At the ankle of a prosthetic foot, an aluminium block 40 mm wide rocks through 39 degrees on a 12 mm axle, between two cheeks 42.2 mm apart. One of your pieces goes on each side, to take the side thrust and keep metal off metal.

It must also close the groove of an O-ring that lies round the axle just inside the block, 14.5 mm in outer diameter. You may have a counterbore in the block's side, up to 22 mm in diameter and 2 mm deep. Leave about 0.1 mm free on each side.

Allow for 200 N sideways, when the wearer leans 10 degrees. It runs without grease, amid dust and splashes. The block is lowered between the cheeks with your pieces already in place, so they must stay put. That makes 600 a year.

Running dry against a metal cheek points to acetal: it slides without grease and takes up little water. The washer is turned from rod and parted off.

It is 2.5 mm thick. In a counterbore 1.5 mm deep it stands 1 mm proud, which leaves 0.1 mm to the cheek. The sunk part gives it a grip: at 20.08 mm it is 0.08 mm tight in a 20 mm counterbore, so it stays in place as the block goes in.

The bore is 12.2 mm. It clears the axle, yet covers the O-ring's groove from 14.5 mm inward, so the ring can't creep out.

The face that rubs has a 0.5 mm chamfer at its rim, which helps it in between the cheeks. About 170 mm2 of face remains, and 200 N on it is 1.2 MPa, light work for acetal.

The part in CadQuery (millimetres):

```python
"""Thrust washer."""

import cadquery as cq

EDGE = 0.5
END_PLAY = 0.1
AXLE_D = 12
WASHER_D, WASHER_T, WASHER_PRESS = 20, 2.5, 0.08  # a thrust washer closes each gland

bore, rim = AXLE_D / 2 + END_PLAY, (WASHER_D + WASHER_PRESS) / 2

result = (
    cq.Workplane("XZ")
    .polyline([(bore, 0), (rim - EDGE, 0), (rim, -EDGE), (rim, -WASHER_T), (bore, -WASHER_T)])
    .close()
    .revolve(360, (0, 0), (0, 1))
)
```
